Each end of an open toothed belt is anchored to the moving table of a linear axis by one of these. It also has to let a fitter set the belt's tension.

Lengths are from the table's middle, widths from the belt's centre line, heights from the seat:
- Flat seat 74 mm wide, ending at 45 mm, with M4 threads at 29 and 40 mm, 29 mm to each side. Along its middle runs a channel 41 mm wide and 9 mm deep for the 8.5 mm thick clamp plate.
- A raised block on the table ends at 19 mm; its end face has an M4 thread 7 mm to one side, 8 mm up.
- Bought clamp plate under the stay, holding the 25 mm belt: 30 x 40 mm, centred at 40 mm, with four M3 threads on a 15 x 31 mm grid.
- Tension 169 to 188 N, with 2 mm of adjustment either way; peak pull 340 N outward.
- A cover leaves 14.4 mm of height.
- 3,000 a year, two per axis.

The stay is a flat plate with one upright lug, so it is laser-cut from 2.28 mm DC01 sheet, bent once, drilled through the lug and zinc plated. The lug's hole begins only 1.5 mm above the bend, which would pull a hole cut in the flat sheet out of round, so it is drilled after bending.

The plate is 33 x 70 mm and reaches from 22 to 55 mm, over the whole clamp plate. Its four bolt holes are slots that allow 2 mm either way. Locked at 2 kN a bolt, they hold by friction: 4 × 2,000 × 0.12 = 960 N against 340 N.

The lug stands 3 mm off the raised block. A loose M4 bolt through it draws the stay inward while the slots are slack. Its hole is 8 mm up, so 188 N bends the 26 mm wide lug with 188 × 6.9 = 1,300 N mm, or 58 MPa. The lug is 13.5 mm high and passes under the cover. Relief slots beside it keep the bend from tearing or bulging the plate that sits on the table.

The part in OpenSCAD (millimetres):

```openscad
// Belt stay.

$fn = 96;

STAY_T = 2.28;
STAY_IN = 22;
STAY_OUT = 55;
STAY_W = 70;
STAY_R = 2;
LUG_W = 26;
LUG_H = 13.5;
LUG_RELIEF = 2.5;
LUG_RELIEF_L = 6.5;
DRAW_Y = 7;
DRAW_Z = 8;
STAY_BOLT_X = [29, 40];
STAY_BOLT_Y = 29;
TAKE_UP = 2;
CLAMP_X = 40;
CLAMP_GRID = [15, 31];
CLEAR_M3 = 3.4;
CLEAR_M4 = 4.5;
BOTH = [-1, 1];

bend = STAY_R + STAY_T;
eps = 0.01;

// length: between the centres of the slot's ends
module slot(length, width) {
    hull()
        for (s = BOTH)
            translate([s * length / 2, 0])
                circle(d = width);
}

// x runs outward from the lug's inward face, 22 mm from the table's middle.
module stay_outline() {
    difference() {
        offset(r = STAY_R)
            offset(delta = -STAY_R)
                translate([0, -STAY_W / 2])
                    square([STAY_OUT - STAY_IN, STAY_W]);

        square([2 * bend, LUG_W + LUG_RELIEF], center = true);
        for (s = BOTH)
            translate([0, s * (LUG_W + LUG_RELIEF) / 2])
                slot(2 * LUG_RELIEF_L - LUG_RELIEF, LUG_RELIEF);

        for (x = STAY_BOLT_X, s = BOTH)
            translate([x - STAY_IN, s * STAY_BOLT_Y])
                slot(2 * TAKE_UP, CLEAR_M4);

        for (i = BOTH, j = BOTH)
            translate([CLAMP_X - STAY_IN + i * CLAMP_GRID[0] / 2, j * CLAMP_GRID[1] / 2])
                circle(d = CLEAR_M3);
    }
}

// The bent lug from the side: x outward, y up.
module lug_profile() {
    step = 360 / $fn;
    polygon(concat(
        [[0, LUG_H]],
        [for (a = [180 : step : 270]) [bend + bend * cos(a), bend + bend * sin(a)]],
        [[bend + eps, 0], [bend + eps, STAY_T]],
        [for (a = [270 : -step : 180]) [bend + STAY_R * cos(a), bend + STAY_R * sin(a)]],
        [[STAY_T, LUG_H]]
    ));
}

difference() {
    union() {
        linear_extrude(STAY_T)
            stay_outline();
        rotate([90, 0, 0])
            linear_extrude(LUG_W, center = true)
                lug_profile();
    }

    // tensioning bolt
    translate([-eps, DRAW_Y, DRAW_Z])
        rotate([0, 90, 0])
            cylinder(d = CLEAR_M4, h = STAY_T + 2 * eps);
}
```
